- Stands on a motor housing, carries the power receptacle and houses its leads. Datum: receptacle axis on the housing's flat top; x toward the shaft end.
- Receptacle: flange 41.3 square, holes at 31.8 pitch; barrel 31.8 across; barrel and solder cups reach 13.5 below the flange. Four M3 x 35 screws run through it and this part into the housing. Their holes there reach the inside, so each screw has a bonded seal, 1 thick, under its head.
- Housing: 3 mm dowels at x 23.5, y ±16, standing 4.5 proud; lead opening 12 x 21 at x −11, with a rubber rim 22.8 wide; earth screw at x 12.
- The plug in that opening ends 1 above the top. Leads bend at 6 mm radius, once out of the plug and once up to the cups.
- Both joints must keep water out and conduct to earth. Gaskets are 1 mm sheet.
- Room: x −27 to 48, 50 wide, 35 high.
- 8,000 a year.

Plug, two bends and the receptacle's depth add up to 1 + 6 + 6 + 13.5 = 26.5 mm, so the block is 26.6 high.

The top is 41.4 square, 0.1 more than the flange. The foot is 54.5 x 42.6, longer toward the shaft end to take in the dowels. Joining the two gives sloped sides, which also release from the die. It is cast in A380, with foot and top faced.

Inside, a trough 24 wide covers the lead opening and the earth screw. It crosses a round room 35 across at the foot, which narrows to 32.5 at the top and clears the barrel.

Each gasket lies in a pocket 0.8 deep, so 1 mm sheet is squeezed by a fifth. The lip round each pocket, about 1.1 mm wide but 0.9 at the foot's sloping front, lands on bare metal. It limits the squeeze and carries the earth connection, which a full-width gasket would leave to the screws.

The dowel holes are 3.2 across and 5 deep.

The part in CadQuery (millimetres):

```python
"""Power block."""

import math
import cadquery as cq

DRAFT = 1  # degrees; the trough's long sides lean by twice this
STOCK = 0.5  # left on cast faces that are machined
CLEAR = {2.5: 2.9, 3: 3.4, 4: 4.5, 6: 6.6, 8: 9}  # ISO 273 medium
DRILL_POINT = 140
GASKET_SET = 0.8
POWER = (41.3, 31.8, 34.9, 30, 31.8, 3.6, 5.2)
BLOCK_H, BLOCK_WALL, BLOCK_FRONT, BLOCK_BACK, BLOCK_W, BLOCK_TOP, BLOCK_FOOT_R, BLOCK_TOP_R = 26.6, 3.5, 30.5, 24, 42.6, 41.4, 6, 4.5
BLOCK_ROOM_D, BLOCK_ROOM_W, BLOCK_HOLE = 35, 24, 32.5
BLOCK_LIP = 1.1
BLOCK_DOWELS = [(23.5, 16), (23.5, -16)]
BLOCK_DOWEL_HOLE = 3.2
BLOCK_DOWEL_DEEP = 5


def square(pitch):
    return [(sx * pitch / 2, sy * pitch / 2) for sx, sy in ((1, 1), (-1, 1), (-1, -1), (1, -1))]


def lean(height, angle=DRAFT):
    return height * math.tan(math.radians(angle))


def half_section(points):
    """A section of (radius, z) points, to revolve about z."""
    return cq.Workplane("XZ").polyline(points).close()


def point_length(d):
    return d / 2 / math.tan(math.radians(DRILL_POINT / 2))


def drilled(d, depth):
    """A blind hole from z = 0 up, with the drill's point."""
    section = half_section([(0, 0), (d / 2, 0), (d / 2, depth), (0, depth + point_length(d))])
    return section.revolve(360, (0, 0), (0, 1))


BLOCK_SCREWS = square(POWER[1])


def rounded(length, width, radius, x, z):
    sketch = cq.Sketch().rect(length, width).vertices().fillet(radius).reset()
    return sketch.moved(cq.Location((x, 0, z)))


def block_foot(z, inset=0):
    return rounded(
        BLOCK_FRONT + BLOCK_BACK - 2 * inset, BLOCK_W - 2 * inset, BLOCK_FOOT_R - inset, (BLOCK_FRONT - BLOCK_BACK) / 2, z
    )


def block_crown(z, inset=0):
    return rounded(BLOCK_TOP - 2 * inset, BLOCK_TOP - 2 * inset, BLOCK_TOP_R - inset, 0, z)


def block_trough(z, front, back, narrower=0):
    """The long part of the room in the block, at height z."""
    return rounded(front + back - 2 * BLOCK_WALL, BLOCK_ROOM_W - narrower, 3, (front - back) / 2, z)


def block_blank():
    """The outside of the die casting with its stock; the die parts at its foot."""
    return cq.Workplane("XY").placeSketch(block_foot(-STOCK), block_crown(BLOCK_H + STOCK)).loft(ruled=True)


def block_casting():
    top, ceiling = BLOCK_H + STOCK, BLOCK_H - BLOCK_WALL
    front, back = (foot + (BLOCK_TOP / 2 - foot) * ceiling / BLOCK_H for foot in (BLOCK_FRONT, BLOCK_BACK))
    slope = lean(ceiling, 2 * DRAFT)
    trough = (
        cq.Workplane("XY")
        .placeSketch(block_trough(-STOCK, BLOCK_FRONT, BLOCK_BACK), block_trough(ceiling, front, back, 2 * slope))
        .loft(ruled=True)
    )
    room = half_section([(0, -STOCK), (BLOCK_ROOM_D / 2, -STOCK), (BLOCK_HOLE / 2, top), (0, top)]).revolve(360, (0, 0), (0, 1))
    return block_blank().cut(trough).cut(room)


dowel_hole = drilled(BLOCK_DOWEL_HOLE, BLOCK_DOWEL_DEEP)
block = (
    block_casting()
    .intersect(cq.Workplane("XY").box(100, 100, BLOCK_H, centered=(True, True, False)))
    .cut(cq.Workplane("XY").placeSketch(block_foot(0, BLOCK_LIP)).extrude(GASKET_SET))
    .cut(cq.Workplane("XY").placeSketch(block_crown(BLOCK_H, BLOCK_LIP)).extrude(-GASKET_SET))
    .cut(cq.Workplane("XY").pushPoints(BLOCK_SCREWS).circle(CLEAR[3] / 2).extrude(BLOCK_H))
)
for x, y in BLOCK_DOWELS:
    block = block.cut(dowel_hole.translate((x, y, 0)))

result = block
```
